The last deck of a 690 V switch is open at the rear. This part closes it. Datum: the deck's rear edge, rearward positive.

- Deck outline: 43 mm round, cut to 36.2 mm wide, with a channel 6.1 mm wide in each side, down to 12.25 mm from the axis.
- Four pins, 1.8 mm across and 1.3 mm long, on a 21.4 × 6.4 mm grid.
- Cam hub, 10.4 mm across, ends at 1.8 mm and needs a bearing.
- Terminals stand out 1.3 mm and must be held.
- Two spring housings, 15.8 mm wide, reach the round edge on the two sides without channels. Inside their walls, tongues 14 mm wide over all stand out 1.4 mm, 17.5 to 20.6 mm from the axis, with gaps for two ribs.
- Two contact followers, 0.15 mm inside the edge, slide between cam and spring housings. They need a guide, and their contact bridges must be kept in them.
- Four screwdriver openings for the terminals, two in each channelled side, 6.2 mm wide and 9.8 mm off the middle, run out at the edge. This part completes them.
- Two steel tie screws, 2.2 mm, 15.3 mm from the axis in the channels, clamp the stack through a yoke 6 mm wide lying across the rear. An insulating strip, pushed in from the side, surrounds each screw in its channel.
- Creepage from terminals to tie screws: at least 8 mm.
- A 100 N rearward pull on this part.
- Dust, and arcs inside.
- 100,000 a year.

Flame-retardant polyamide 6 handles the arcs; a CTI 600 grade makes 8 mm of creepage enough. It is one moulding, which opens along the axis without slides.

A 1.5 mm rim nests on the deck and carries the pin holes, the terminals' seats and a 10.7 mm bearing for the cam. Behind it is a 1.9 mm plate.

The seam would give a short path to the tie screws. So a three-sided shroud round each screw, with 0.7 mm walls, reaches 3 mm into the deck's channel. Its open side faces outward, and the strip can still slide in.

Two lugs bring the plate out to 17.4 mm from the axis, under the screws. Each takes 50 N. The plate runs on past both sides of each lug, so the lug bridges the 6.1 mm channel. Taken as a beam with fixed ends, 1.9 mm thick and 2.65 mm wide beside the screw hole, it bears 50 × 6.1 / 8 = 38 N·mm. That gives about 24 MPa if the yoke doesn't help; moist polyamide 6 yields at about 40 MPa. The shrouds stiffen the lugs, but the pull needs a test.

CAD program (CadQuery, mm):

```python
"""Rear cover."""

import math

import cadquery as cq

DRAFT = 0.6
PLAY = 0.15  # a side, between mouldings that run in each other
SCREW_X = 15.3
SCREW_HOLE = 2.5
DECK_R = 21.5
DECK_W = 36.2
DECK_CORNER = 2.5
RIM = 1.5
HOOD_W, HOOD_Y, HOOD_WALL, FIN_Y, LEDGE_X, LEDGE_Y = 15.8, 14.4, 0.8, 17.5, 12.1, 15
SIDE_WALL, BAY_Y, RIB_PITCH, RIB_T = 1.2, 13.2, 5.7, 0.7
PORT_D = 6.2
PORT_Y = 9.8
PORT_DIP = 0.7
PORT_ARC = 6.5
TONGUE_T = 0.7
STRIP_W = 5.8
CHANNEL_X, CHANNEL_W = SCREW_X - STRIP_W / 2 - PLAY, STRIP_W + 2 * PLAY
PIN_D = 1.8
PIN_GRID = (21.4, 6.4, 2, 2)
COVER_L = 3.4
COVER_LUG_X = 17.4
SHROUD_L, SHROUD_END = 3, 1.9  # the cover's walls round the tie screws: into the last deck, and outward past the screw
HUB_R = 5.2
HUB_L = 1.8
AIR = 1.5  # round the contact legs, so that no creepage path leads straight across a pole
TERMINAL_X = 8.6
TERMINAL_TOP = 13.6
TERMINAL_T = 0.8
SHOULDER_Y = 12
EAR_AT = 6.3
EAR_L = 1.2
PLATE_T = 1
PLATE_CRANK = 0.5
CLAMP_OPEN = 2.8
TRACK_Y = TERMINAL_TOP + AIR + 0.1


def level(z):
    return cq.Workplane("XY", origin=(0, 0, z))


def outline(z, width, radius, corner):
    """A disc with two flats and rounded corners, as a wire at height z."""
    x = width / 2 - corner
    y = math.sqrt((radius - corner) ** 2 - x**2)
    turn = math.atan2(y, x)
    mx, my = x + corner * math.cos(turn / 2), y + corner * math.sin(turn / 2)
    ex, ey = radius * math.cos(turn), radius * math.sin(turn)
    return (
        level(z)
        .moveTo(width / 2, -y)
        .lineTo(width / 2, y)
        .threePointArc((mx, my), (ex, ey))
        .threePointArc((0, radius), (-ex, ey))
        .threePointArc((-mx, my), (-width / 2, y))
        .lineTo(-width / 2, -y)
        .threePointArc((-mx, -my), (-ex, -ey))
        .threePointArc((0, -radius), (ex, -ey))
        .threePointArc((mx, -my), (width / 2, -y))
        .close()
    )


def ribs(x0, x1, y0, y1, length=RIM):
    """Drafted ribs down from the floor, repeated symmetrically about both axes."""
    x, y = (x0 + x1) / 2, (y0 + y1) / 2
    spots = {(i * x, j * y) for i in (1, -1) for j in (1, -1)}
    return level(RIM).pushPoints(list(spots)).rect(x1 - x0, y1 - y0).extrude(-length, taper=DRAFT)


def hoods():
    """The fronts of the two spring housings; the ribs between their hollows keep the bridges in their followers."""
    lean = RIM * math.tan(math.radians(DRAFT))
    cells = outline(
        0, HOOD_W - 2 * HOOD_WALL + 2 * lean, DECK_R - HOOD_WALL + lean, 0.9 + lean
    ).extrude(RIM, taper=DRAFT)
    return (
        outline(RIM, HOOD_W, DECK_R, 1.6)
        .extrude(-RIM, taper=DRAFT)
        .cut(cells)
        .intersect(ribs(-HOOD_W, HOOD_W, HOOD_Y, DECK_R + 2))
        .union(ribs((RIB_PITCH - RIB_T) / 2, (RIB_PITCH + RIB_T) / 2, TRACK_Y, DECK_R - HOOD_WALL / 2))
    )


def side_walls():
    """Ledges, side walls, strip channels and the bosses of the nesting pins."""
    bay_x = DECK_W / 2 - SIDE_WALL
    ledge = (
        level(RIM)
        .moveTo(LEDGE_X, BAY_Y)
        .lineTo(DECK_R, BAY_Y)
        .lineTo(DECK_R, LEDGE_Y)
        .lineTo(LEDGE_X + 0.6, LEDGE_Y)
        .tangentArcPoint((-0.6, -0.6))
        .close()
        .extrude(-RIM, taper=DRAFT)
    )
    bay_corner = (
        level(RIM)
        .polyline([(bay_x - 2.2, BAY_Y + 0.5), (bay_x + 0.5, BAY_Y - 2.2), (bay_x + 0.5, BAY_Y + 0.5)])
        .close()
        .extrude(-RIM, taper=DRAFT)
    )
    sill_x = TERMINAL_X + PLATE_CRANK + PLATE_T + CLAMP_OPEN
    sill_y = PORT_Y - PORT_D / 2 - 0.7
    return (
        ledge.union(bay_corner)
        .mirror("YZ", union=True)
        .mirror("XZ", union=True)
        .union(ribs(bay_x, DECK_R, CHANNEL_W / 2, BAY_Y + 0.8))
        .union(ribs(sill_x, sill_x + 7, sill_y - 0.5, sill_y + 0.5))  # sills of the screwdriver openings, which stop the opened clamps
        .union(ribs(CHANNEL_X - 1.2, CHANNEL_X + 5.8, CHANNEL_W / 2, CHANNEL_W / 2 + 1.2))
        .union(ribs(CHANNEL_X - 1.2, CHANNEL_X, -CHANNEL_W / 2 - 1.2, CHANNEL_W / 2 + 1.2))
        .union(level(RIM).rarray(*PIN_GRID).circle(PIN_D / 2 + 0.75).extrude(-RIM, taper=DRAFT))
        .intersect(outline(RIM, DECK_W, DECK_R, DECK_CORNER).extrude(-RIM, taper=DRAFT))
    )


def terminal_seats():
    # Ribs that back each terminal, and stand between its shoulder and its ear
    ear, back, shoulder, top = EAR_AT + EAR_L / 2 + 0.05, TERMINAL_X - TERMINAL_T - 0.05, SHOULDER_Y + 0.05, TERMINAL_TOP - 0.3
    return ribs(ear, back, 5.2, top).union(ribs(ear, TERMINAL_X, shoulder, top))


def closed_front(floor):
    """A floor with the rim that closes the deck in front of it and shuts its contacts in."""
    # cam bearing, and ribs that the followers slide on
    bearing = level(RIM).circle(HUB_R + 1.5).extrude(-RIM, taper=DRAFT).union(ribs(-0.6, 0.6, -FIN_Y, FIN_Y))
    # shallow arcs that complete the screwdriver openings
    arcs = (
        cq.Workplane("YZ", origin=(LEDGE_X, 0, 0))
        .pushPoints([(PORT_Y, PORT_DIP - PORT_ARC), (-PORT_Y, PORT_DIP - PORT_ARC)])
        .circle(PORT_ARC)
        .extrude(7)
        .mirror("YZ", union=True)
    )
    return (
        floor.union(hoods())
        .union(side_walls())
        .union(terminal_seats())
        .union(bearing)
        .cut(level(0).rarray(*PIN_GRID).circle(PIN_D / 2 + 0.1).extrude(RIM))
        .cut(arcs)
    )


def shroud(outside, length):
    """Walls on three sides of each tie screw."""
    end, inside = SCREW_X + SHROUD_END, STRIP_W / 2 - TONGUE_T
    return ribs(SCREW_X - outside, end, inside, outside, length).union(
        ribs(SCREW_X - outside, SCREW_X - inside, -outside, outside, length)
    )


plate = (
    outline(RIM, DECK_W, DECK_R, DECK_CORNER)
    .extrude(COVER_L - RIM)
    .faces(">Z")
    .edges()
    .chamfer(0.4)
    .cut(level(RIM).rarray(2 * COVER_LUG_X + 2, 1, 2, 1).rect(2, CHANNEL_W).extrude(COVER_L - RIM))
)
cover = closed_front(plate)

# ramps on both sides of the yoke
ramps = (
    cq.Workplane("YZ")
    .polyline([
        (CHANNEL_W / 2, COVER_L - 0.5),
        (8.2, COVER_L - 0.5),
        (CHANNEL_W / 2 + 0.7, COVER_L + 0.8),
        (CHANNEL_W / 2, COVER_L + 0.8),
    ])
    .close()
    .extrude(DECK_W / 2, both=True)
    .mirror("XZ", union=True)
)
cover = cover.union(ramps)

# shrouds cover the last seam, for creepage from the terminals to the tie screws
for outside, length in ((CHANNEL_W / 2 + PLAY, RIM), (STRIP_W / 2, RIM + SHROUD_L)):
    cover = cover.union(shroud(outside, length))

cover = (
    cover.cut(level(0).circle(HUB_R + PLAY).extrude(HUB_L + 2 * PLAY))
    .cut(level(0).rarray(2 * SCREW_X, 1, 2, 1).circle(SCREW_HOLE / 2).extrude(COVER_L + 1))
    .cut(level(RIM).rarray(21.2, 32.4, 2, 2).circle(1.4).extrude(0.15))  # ejector marks
)

result = cover
```
